A small motor drives a belt, and this part joins it to the machine's base so that the belt can be tensioned. Millimetres from the motor's axis and its front face; the belt pulls toward +y.

- Motor, 45 across and 0.18 kg, hangs below. Its face has a spigot 16 across and 2 high, and three M3 threads, 5 deep, on a 28 circle at 90°, 210° and 330°.
- The base has two pads, 13 across, level with the motor's face, with M4 threads at x ±38, y 0 in the nominal setting.
- From there the motor must move 4 toward +y to lay the belt on, and 12 toward -y to tighten it.
- The belt pulls with 24 N, 16.5 above the face.
- The motor pulley's 16 mm hub ends 5.2 above the face.
- Dry, inside a case; 3,000 a year.

A flat plate across the two pads does the job, so it is cut by laser from mild steel and zinc plated. At 3 mm it takes in the 2 mm spigot and stays 2.2 mm below the pulley's hub. The belt's moment is only 24 N × 16.5 mm = 0.4 N·m, which a 3 mm plate carries easily.

Two slots, 4.5 mm wide, let the plate slide under its M4 screws. Their centres run from y -4 to y 12, because the plate moves opposite to the screw's place in the slot. The plate is 92 x 44 mm, which leaves over 5 mm of steel outside the slots.

The 16.3 mm centre hole locates the motor by its spigot. Three countersunk holes hold it and leave the top flat.

The model, in CadQuery:

```python
"""Motor plate."""

from math import cos, radians, sin
import cadquery as cq

SUNK_M3 = 6.72
MOTOR_PCD = 28
SPIGOT_D = 16
MOTOR_SLOT_X = 38
BELT_TAKE_UP, BELT_SLACK_OFF = 12, 4  # the motor's slide each way; a pull of 24 N on its plate puts 15 N in the belt
MOTOR_PLATE_W, MOTOR_PLATE_L, MOTOR_PLATE_T = 92, 44, 3


def bolt_circle(centre, pcd):
    return [(centre[0] + pcd / 2 * cos(radians(a)), centre[1] + pcd / 2 * sin(radians(a))) for a in (90, 210, 330)]


slot_y = (BELT_TAKE_UP - BELT_SLACK_OFF) / 2

plate = (
    cq.Workplane("XY")
    .box(MOTOR_PLATE_W, MOTOR_PLATE_L, MOTOR_PLATE_T, centered=(True, True, False))
    .edges("|Z")
    .fillet(5)
    .faces(">Z")
    .workplane(origin=(0, 0, 0))
    .hole(SPIGOT_D + 0.3)
    .pushPoints([(-MOTOR_SLOT_X, slot_y), (MOTOR_SLOT_X, slot_y)])  # the motor slides here to tension the belt
    .slot2D(BELT_TAKE_UP + BELT_SLACK_OFF + 4.5, 4.5, 90)
    .cutThruAll()
    .pushPoints(bolt_circle((0, 0), MOTOR_PCD))
    .cskHole(3.4, SUNK_M3, 90)
)

result = plate
```
